A carriage that floats on air bearings is held in place by pinching a fixed band that runs the length of its beam. Please design the band.

Its anchors are 2,170 mm apart. At each one, two M5 screws with washers hold it down, 6 mm either side of the band's centreline. The carriage's brake closes two 30 × 25 mm linings on it with 1,055 N, anywhere along 1,700 mm, and the band must then hold 700 N lengthwise. It must not push the carriage up or down when the brake closes, since that would load the bearings. It has to be drawn taut at assembly. The linings run dry. The beam's way is 2,230 mm long, and the band shouldn't stick out past it. Two a year.

The band must be strong lengthwise and limp in the direction of the pinch, which calls for thin strip. Hardened spring steel, 25 × 0.5 mm, gives way to the linings instead of lifting the carriage, and it matches their 25 mm width. It is laser cut and left dry and unpainted.

At 700 N the full section carries 56 MPa. Across the two screw slots 14 mm of width is left, which makes 100 MPa, low for this steel. With one end 2 m away the band stretches by 700 × 2,000 / (12.5 × 210,000) = 0.5 mm, and that is the price of thin strip.

The screw holes are slots, 9 × 5.5 mm, so the band can be pulled tight before the screws are done up. An 8 mm hole near each end takes the pulling hook. Overall length is 2,226 mm, with corners rounded to 4 mm.

The model, in CadQuery:

```python
"""Brake band. It is drawn taut by the hole in its end while the screws are tightened."""

import cadquery as cq

SIDES = (-1, 1)
CLEAR = {3: 3.4, 4: 4.5, 5: 5.5, 6: 6.6, 8: 9, 10: 11, 12: 13.5, 16: 17.5}
BAND_L = 2226
BAND_W = 25
BAND_T = 0.5
BAND_SCREWS = (-6, 6)
BRACKET_X = 1085

band = (
    cq.Workplane("XY")
    .box(BAND_L, BAND_W, BAND_T, centered=(True, True, False))
    .edges("|Z")
    .fillet(4)
    .faces(">Z")
    .workplane(origin=(0, 0, 0))
    .pushPoints([(s * BRACKET_X, y) for s in SIDES for y in BAND_SCREWS])
    .slot2D(9, CLEAR[5])
    .cutThruAll()
    .faces(">Z")
    .workplane(origin=(0, 0, 0))
    .rarray(BAND_L - 20, 1, 2, 1)
    .hole(2 * 4)
)

result = band
```
